While they are bonded to a rotor, sixteen magnets must be held at the right pitch. This piece does it and stays in the motor.

- Rotor core: 70 mm diameter.
- Magnets: two rows of eight at 45°, the second row turned by 7.5° against the first. Each is 32.25 long and spans 42°; it is 4.5 thick in the middle and 1.8 at its edges.
- Both rows and this piece fit between end rings 66 mm apart.
- A band of 79 mm inside diameter is wound over the magnets afterwards.
- Top speed 4,000 r/min, about 100 °C, non-magnetic.
- Yearly need: 20,000.

Two rows of 32.25 mm leave 66 − 64.5 = 1.5 mm between them, so the piece is a ring 1.5 mm thick with fingers on both faces. The two sets of eight fingers are turned by 7.5° against each other, which sets the offset without a jig.

Adjacent magnets leave 3°, or 1.83 mm at the core. Fingers 1.7 mm wide fit that gap with about 0.07 mm a side. They are 1.7 mm high, just below the magnets' edges, and 8 mm long, enough to square a magnet up. Chamfered tips lead the magnets in.

The ring's bore is 70.1 mm, to slide over the core. Its outside is only 75 mm, because the band is wound taut. It follows the rounded back of each magnet, an arc of 19.5 mm radius centred 20 mm from the axis, and runs straight from flank to flank, so between them it comes down to a radius of 20 × cos 22.5° + 19.5 = 38 mm. A ring of 78 mm, just below the tops of the magnets, would lift it there by 1 mm, and off the magnets' flanks. At 75 mm the ring stays 0.5 mm below the band, which rests on the magnets and not on plastic. Glass-filled PBT is non-magnetic and stiff, and the shape draws straight along the axis with 0.5° on the fingers.

The model, in CadQuery:

```python
"""Magnet cage. A ring between the two rows of magnets, whose fingers set their pitch and the offset of the rows."""

import math

import cadquery as cq

poles = 8
row_offset = 7.5
core_d = 70
cage_d, cage_t, finger_w, finger_l = 75, 1.5, 1.7, 8  # between the magnets the taut band comes down to a diameter of 76

r = core_d / 2 + 0.05
tip_w = finger_w - 2 * finger_l * math.tan(math.radians(0.5))
finger = (
    cq.Workplane("XY")
    .rect(finger_w, finger_w)
    .workplane(offset=finger_l)
    .rect(tip_w, tip_w)
    .loft(ruled=True)
    .faces(">Z")
    .edges()
    .chamfer(0.4)
)

cage = cq.Workplane("XY").circle(cage_d / 2).circle(r).extrude(cage_t)
for z, piece, offset in ((0, finger.mirror("XY"), 0), (cage_t, finger, row_offset)):
    fingers = (
        cq.Workplane("XY", origin=(0, 0, z))
        .polarArray(r + 0.05 + finger_w / 2, 180 / poles + offset, 360, poles)
        .eachpoint(lambda loc: piece.val().moved(loc), useLocalCoordinates=True)
    )
    cage = cage.union(fingers)

result = cage
```
